Two sprung hooks in the base hold the instrument's lid shut. Your part is what they catch, fixed to the lid's steel frame.

Heights are from the bench, depths rearward from the frame's front face. That face is flat from 179 to 195 mm, and has M3 threads at 187 mm height, 61 mm either side of the middle. Below the flat it bends rearward into the frame's underside, at 176 mm.

The hooks are centred at the same ±61 mm and are 28 mm wide. Their tips press down at a depth of about 6 mm and a height of 163.5 mm. Between hook and part lies a slide pad, 34 x 6 x 1 mm. The hooks should overlap it by 2.5 mm.

Together they hold 50 N. On closing, your part pushes them rearward, about 7,500 times in all. The catching height must be adjustable at assembly. The deck lies below at 159.5 mm, and rises at a depth of 14 mm. One per instrument, 1,000 a year.

An angle of 1.5 mm sheet does this: an upright against the frame and a ledge under the hooks. One piece, 156 mm wide, serves both hooks, so they catch at the same height.

The ledge's top is at 162.5 mm, which leaves 1 mm for the pads. It ends 8.5 mm behind the frame's face, for the 2.5 mm overlap. Its underside, at 161 mm, clears the deck by 1.5 mm.

The upright has two vertical slots, 5.4 x 3.4 mm. They let the ledge move about 1 mm up or down before the screws are tightened.

Each hook presses with 25 N, 6 mm from the upright. Even if only the 28 mm behind the hook bends, the stress is 25 x 6 / 10.5 mm³ = 14 MPa.

The ledge's edge rubs on the hooks at every closing and would wear through paint or zinc, so I use bare 304 stainless steel. It is laser-cut, bent once and tumbled to take off sharp edges.

The model, in build123d:

```python
"""Striker. Z is the height above the bench; Y runs rearward, and the frame's front face is at Y = -138."""

from itertools import pairwise
from math import cos, radians, sin
from build123d import *

BACK = 152
DECK_Z = 170
STEP_FRONT = -124
BUTTON_Z = 126
STATUS_X = -113
STATUS_Y = -120
STATUS_Z = 282
SHEET = 1.5
PCB = 1.6
STANDOFF = 8
WASHER = 0.5
PAN, SIDE, REAR, NOSE = 27, 150, 145, -138  # outer faces of the chassis
FLOOR = PAN + SHEET
CHEEK_Y = 25
ROCKER_PIN_Y = -133
ROCKER_HALF = 22
HOOK_X = 61
HOOK_W = 28
HOOK_BEND = 145
HOOK_LEG = 14
HOOK_BITE = 2.5
HOOK_FLAT = 0.4
CATCH_Z = 163.5
LINER_T = 1
PIVOT_Y = 85
PIVOT_Z = 175
ARM = 110
LID_PAN = 176
LIP_Z = 201.5
RIB_X = 148
RIB_FRONT = -123
RIB_TOP = 304
LID_FLOOR = LID_PAN + SHEET
STRUT_Y = 45
BLOCK_Y = -40
SINK_Z = 141
DUCT_HALF = 60
THROAT = 48
BAFFLE_Y = -103.5
FAN_Z = 79
PAD = 0.2
PELTIER_T = 3.8
BASE_T = 1
BLOCK_H = 7.5
BLOCK_LOW = 2 * PAD + PELTIER_T + BASE_T
PLATE_H = 9.8
PLATEN_Z = SINK_Z + BLOCK_LOW + BLOCK_H + PLATE_H
BEAM = 60
BODY = 35
BODY_WALL = 6
BODY_H = 78
CAP_T = 3
LAMP_Z = 100
HEAD_L = 52
HEAD_W = 34
HEAD_TOP = 117
SPIGOT_D = 24
SPIGOT_L = 6
TUBE_L = 82
FILTER_PITCH = 20
CARRIER_Y = BODY + 8
CARRIER_T = 10
STEM = 12
RAIL_Z = 36
LEAD_Z = 15
STEPPER_X = 58
CAMERA_Y = 83
SHIFT = 2 * FILTER_PITCH
HOME_H = 5
BOARDS = {
    "Controller": ((0, 0), (180, 105), [(x, y) for x in (22, 110, 174) for y in (6, 99)], 3.2),
    "Optics board": ((-85, -24), (85, 24), [(x, y) for x in (-79, 79) for y in (-18, 18)] + [(0, -18)], 3.2),
    "LED board": ((-24, -24), (50, 24), [(0, -18.5), (0, 18.5)], 4.3),
    "Status board": ((-17, -27), (55, 17), [(-7, -21), (24, 10)], 3.2)}
REED_HOLE = 7
INLET_T = 2.5
SUPPLY_Z = 190
INLET_X = -105
INLET_Z = 80
RIGHT, LEFT, AFT, FORE, UP, DOWN = (1, 0, 0), (-1, 0, 0), (0, 1, 0), (0, -1, 0), (0, 0, 1), (0, 0, -1)
XY = Plane.XY
XZ = Plane.XZ
YZ = Plane.YZ
CUT = Mode.SUBTRACT


def seats(way, *points):
    """Places whose z axis points that way."""
    return [Plane(point, z_dir=way).location for point in points]


def pairs(way, *points):
    """Seats on the right, then their mirror images on the left."""
    return seats(way, *points) + seats((-way[0], *way[1:]), *[(-x, y, z) for x, y, z in points])


def four(x, y, z=0):
    return [Pos(a, b, z) for a in (x, -x) for b in (y, -y)]


def within(frames, places):
    return [frame * place for frame in frames for place in places]


THERMAL, OPTICS, PLATEN = (Pos(0, BLOCK_Y, z) for z in (SINK_Z, LID_FLOOR, PLATEN_Z))
RAIL = OPTICS * Pos(0, BODY, RAIL_Z) * Rot(-90, 0, 0)
DRIVE = OPTICS * Pos(STEPPER_X, CARRIER_Y + CARRIER_T / 2)
STEPPER = DRIVE * Pos(SHEET, 0, LEAD_Z) * Rot(0, -90, 0)
CAMERA = OPTICS * Pos(0, CAMERA_Y + SHEET, BEAM) * Rot(90, 0, 0)
HOME = OPTICS * Pos(2 - SHIFT - STEM, CARRIER_Y + CARRIER_T / 2, 0)
FAN_AT, SUPPLY = (Pos(0, REAR - SHEET, z) * Rot(90, 0, 0) for z in (FAN_Z, SUPPLY_Z))
INLET = Pos(INLET_X, REAR, INLET_Z) * Rot(-90, 0, 0)
TUBES = [OPTICS * Plane((s * (HEAD_L / 2 - SPIGOT_L), 0, LAMP_Z), FORE, (s, 0, 0)).location for s in (1, -1)]
BRACKETS, ANCHORS = ([Pos(s * x, y, FLOOR) * Rot(0, 0, 90 - s * 90) for s in (1, -1)] for x, y in ((ROCKER_HALF + 0.3, ROCKER_PIN_Y), (ARM - SHEET, STRUT_Y)))
SWITCHES = [Pos(x, CHEEK_Y + SHEET, 175) * Rot(-90, 0, 0) for x in (126, -126)]
BOARD_AT = {
    "Controller": [Plane((SIDE - STANDOFF, REAR - 2.5, 45), FORE, LEFT).location],
    "Optics board": [Pos(0, -106, LID_PAN + STANDOFF)],
    "LED board": within(TUBES, [Pos(0, 0, TUBE_L + PCB) * Rot(180, 0, 0)]),
    "Status board": [Pos(STATUS_X, STATUS_Y + PCB, STATUS_Z) * Rot(90, 0, 0)]}


def board_holes(name, z, turn=0):
    return within(BOARD_AT[name], [Pos(x, y, z) * Rot(turn, 0, 0) for x, y in BOARDS[name][2]])


M3, SHORT_M3, TAPPING = "ISO7380 M3x6", "ISO7380 M3x5", "TAPPING 2.9x9.5"
SCREWS = {  # standard, and the seats of the heads
    "Plinth screw": (TAPPING, pairs(UP, (120, -110, FLOOR), (135, 105, FLOOR))),
    "Front screw": (TAPPING, pairs(AFT, *[(139, NOSE + SHEET, z) for z in (102, 140)])),
    "Base side screw": (TAPPING, pairs(LEFT, *[(SIDE - SHEET, y, z) for y in (-110, 10) for z in (60, 128)])),
    "Bracket screw": (M3, within(BRACKETS, [Pos(12, y, SHEET) for y in (-4.5, 4.5)])),
    "Anchor screw": (M3, within(ANCHORS, [Pos(7.5, y, SHEET) for y in (-11, 11)])),
    "Button screw": ("ISO7380 M3x8", seats(AFT, *[(0, STEP_FRONT + SHEET, BUTTON_Z - z) for z in (0, 30)])),
    "Baffle screw": (M3, pairs(UP, (48, BAFFLE_Y - 8, FLOOR + SHEET))),
    "Duct screw": (M3, pairs(UP, *[(DUCT_HALF + 8, y, FLOOR + SHEET) for y in (-85, 100)])),
    "Sink screw": ("ISO4762 M3x16", within([THERMAL], four(THROAT + 5, 48))),
    "Controller screw": (M3, board_holes("Controller", PCB)),
    "Panel screw": (M3, pairs(RIGHT, *[(SIDE, REAR - 11, z) for z in (39, 215)])),
    "Supply screw": (M3, within([SUPPLY * Rot(180, 0, 0)], four(105, 30, SHEET))),
    "Fan screw": ("TAPPING 4.8x13", within([FAN_AT * Rot(180, 0, 0)], four(41.25, 41.25, SHEET))),
    "Inlet screw": (M3, within([INLET], [Pos(x, 0, INLET_T) for x in (-20, 20)])),
    "Cover screw": ("ISO7380 M3x10", pairs(AFT, *[(132, BACK, z) for z in (42, 222)])),
    "Deck screw": ("ISO10642 M3x8", pairs(UP, (115, -75, DECK_Z), (133, 8, DECK_Z))),
    "Cheek screw": ("ISO7380 M3x12", within(SWITCHES, [Rot(180, 0, 0) * Pos(0, REED_HOLE, SHEET)])),
    "Pivot screw": ("ISO7380 M5x12", pairs(RIGHT, (SIDE, PIVOT_Y, PIVOT_Z))),
    "Striker screw": ("ISO4017 M3x6", pairs(FORE, (HOOK_X, NOSE - SHEET, 187))),  # a spanner reaches them from under the open lid
    "Shroud screw": ("ISO7380 M3x10", within([OPTICS * Rot(180, 0, 0)], four(20, BODY - BODY_WALL / 2, SHEET + 2))),
    "Cap screw": ("ISO7380 M3x8", within([OPTICS], four(20, BODY - BODY_WALL / 2, BODY_H + CAP_T))),
    "Head screw": ("ISO7380 M3x10", within([OPTICS * Rot(180, 0, 0)], four(HEAD_L / 2 - 4, HEAD_W / 2 - 4, -BODY_H))),
    "Splitter screw": ("ISO7380 M3x8", within([OPTICS], pairs(UP, (12, 22.5, BODY_H + CAP_T)))),
    "Wedge screw": ("ISO7380 M3x10", within([OPTICS], pairs(UP, (6, 0, HEAD_TOP)))),
    "Tube screw": ("ISO4026 M3x5", within([OPTICS], pairs(UP, ((HEAD_L - SPIGOT_L) / 2, 0, LAMP_Z + SPIGOT_D / 2 + 4.98)))),
    "LED screw": ("ISO7380 M3x8", board_holes("LED board", -WASHER, 180)),
    "Rail screw": ("ISO4762 M2x6", within([RAIL], [Pos(x, 0, 2.5) for x in (-22.5, 22.5)])),
    "Carrier screw": ("ISO4762 M2x12", within([RAIL], four(4, 6, CARRIER_Y + CARRIER_T - BODY))),
    "Stepper screw": ("ISO4762 M2x4", within([STEPPER], four(8, 8, SHEET))),
    "Drive screw": (SHORT_M3, within([DRIVE], [Pos(11, y, SHEET) for y in (-16, 16)])),
    "Home screw": ("ISO7380 M3x8", [HOME * Pos(0, 0, HOME_H)]),
    "Camera screw": (M3, within([CAMERA], four(17, 17, SHEET))),
    "Stand screw": (SHORT_M3, within([OPTICS], pairs(UP, (29, CAMERA_Y + 14, SHEET)))),
    "Optics board screw": (M3, board_holes("Optics board", PCB)),
    "Status screw": ("TAPPING 2.9x13", board_holes("Status board", 0, 180)),
    "Lid top screw": (TAPPING, pairs(DOWN, *[(138, y, RIB_TOP - SHEET) for y in (-85, -35)])),
    "Lid front screw": (TAPPING, pairs(AFT, *[(138, RIB_FRONT + SHEET, z) for z in (218, 285)])),
    "Lid side screw": (TAPPING, pairs(LEFT, *[(RIB_X - SHEET, y, z) for y in (-105, -35) for z in (215, 285)])),
    "Hood screw": (M3, pairs(DOWN, *[(137, y, LIP_Z - SHEET) for y in (-108, -55)]))}


def under(*names, frame=Location()):
    """The seats of these screws, as seen from a piece that stands at frame."""
    return [frame.inverse() * seat for name in names for seat in SCREWS[name][1]]


def pad(sketch, plane, start, end, taper=0, mode=Mode.ADD):
    """Extrudes a sketch on one of the three main planes, from start to end along the third axis."""
    axis = Vector(*map(abs, plane.z_dir))
    solid = extrude([f if f.normal_at().Z > 0 else -f for f in sketch.faces()], abs(end - start), taper=taper, mode=Mode.PRIVATE)
    if (end - start) * axis.dot(plane.z_dir) < 0:
        solid = solid.mirror(XY)
    return add(Pos(axis * start) * plane.location * solid, mode=mode)


def strip(plane, start, end, *line):
    """Sheet that is bent along a line, with inner radii of one thickness; the metal lies to the line's left."""
    line = [Vector(point) for point in line]
    left = [(b - a).normalized().rotate(Axis.Z, 90) for a, b in pairwise(line)]
    other = [p + (m + n) * SHEET / (1 + m.dot(n)) for p, m, n in zip(line, left[:1] + left, left + left[-1:])]
    with BuildSketch() as section:
        Polygon(*line, *reversed(other), align=None)
        for p, q, m, n in zip(line[1:], other[1:], left, left[1:]):
            inner, outer = (q, p) if m.cross(n).Z > 0 else (p, q)
            fillet(section.vertices().sort_by_distance(inner)[0], SHEET)
            fillet(section.vertices().sort_by_distance(outer)[0], 2 * SHEET)
    pad(section.sketch, plane, start, end)


HOOK_WAY = Vector(-sin(radians(HOOK_BEND)), cos(radians(HOOK_BEND)))
HOOK_TIP = Vector(STEP_FRONT + HOOK_LEG * HOOK_WAY.X, CATCH_Z + 0.04 - HOOK_FLAT)

half, low = HOOK_X + HOOK_W / 2 + 3, CATCH_Z - LINER_T - SHEET
with BuildPart() as striker:
    strip(YZ, -half, half, (NOSE - SHEET, 195), (NOSE - SHEET, low), (HOOK_TIP.X + HOOK_BITE, low))
    with BuildSketch(XZ.offset(-NOSE)):  # slots, to set the height at which it catches
        with Locations(*[(seat.position.X, seat.position.Z) for seat in under("Striker screw")]):
            SlotOverall(5.4, 3.4, rotation=90)
    extrude(amount=SHEET, mode=CUT)

result = striker.part
```
